A bicycle fork's left leg, an aluminium tube 41.3 mm in diameter, needs an end that holds the wheel and the brake caliper. From the axle, with distances in mm rearward and up along the leg, the leg's axis lies at 20 and the leg starts at 32 up; sideways, the hub's clamping face is 12.5 mm inboard of the leg's axis. The M10 axle enters from below, a safety washer hooks in at (0, 15), and the caliper's M6 screws stand at (54, 68.6) and (46.2, 18.2) on a face 1.5 mm outboard of the clamping face. Braking pushes the caliper upward with 2.3 kN at 72 mm from the axle, and a kerb adds 500 N backwards; 30,000 a year for wet, sandy use.

One flat plate can reach the axle, the leg and the caliper, so I laser-cut it from 6.35 mm 6061 and weld it to the leg. A notch 39.4 mm wide, starting 32 mm above the axle, fits round the inboard side of the tube. The plate is thus welded along the front and the back of the leg, and the leg itself needs no slot.

The axle slot is 10.3 mm wide and open downward, so the wheel drops out once its nuts are loose. The brake pushes the wheel that same way, which is why the 6.6 mm hole above the slot matters: the washer's hook holds the wheel if a nut slackens.

Behind the leg the plate widens into a tab with two 6.6 mm holes for the caliper. The tab is faced 1.5 mm deep after welding, because weld pull would otherwise set the caliper askew to the disc. That leaves 4.85 mm under the screws.

The part in CadQuery (millimetres):

```python
"""Left front dropout."""

from math import sqrt
import cadquery as cq

INCH = 25.4
PLATE = 6.35
FRONT_X = 135 / 2
HOOK_AT = (0, 15)
DISC_IN = 13
MOUNT_HOLES = [(54, 68.6), (46.2, 18.2)]
MOUNT_IN = 14.5
MOUNT_LAND = 8
LEG_X = 80
LEG_Y = 20
LEG_D = 1.625 * INCH
FOOT_Z = 32

MOUNT_TAB = cq.Plane(
    origin=(*MOUNT_HOLES[0], 0),
    xDir=cq.Vector(*MOUNT_HOLES[1]) - cq.Vector(*MOUNT_HOLES[0]),
    normal=(0, 0, 1),
)

corners = [(-13, -11), (13, -11), (55, 8), (66, 80), (30, 80), (30, 56), (-6, 56), (-14, 12)]
dropout = cq.Workplane("XY").polyline(corners).close().extrude(PLATE).edges("|Z").fillet(4)

axle_slot = (
    cq.Workplane("XY")
    .moveTo(5.15, -80)
    .lineTo(5.15, 0)
    .threePointArc((0, 5.15), (-5.15, 0))
    .lineTo(-5.15, -80)
    .close()
    .extrude(PLATE)
)

holes = cq.Workplane("XY").pushPoints([HOOK_AT, *MOUNT_HOLES]).circle(6.6 / 2).extrude(PLATE)

leg = (
    cq.Workplane("XY")
    .center(LEG_Y, FOOT_Z + 40)
    .rect(2 * sqrt((LEG_D / 2) ** 2 - (LEG_X - FRONT_X - PLATE) ** 2), 80)
    .extrude(PLATE)
    .edges("|Z")
    .fillet(2)
)

# what lies toward the tab's +Y is faced
caliper_face = (
    cq.Workplane(MOUNT_TAB)
    .center(25.5, 20 - MOUNT_LAND)
    .rect(120, 40)
    .extrude(MOUNT_IN - DISC_IN)
)

result = dropout.cut(axle_slot).cut(holes).cut(leg).cut(caliper_face)
```
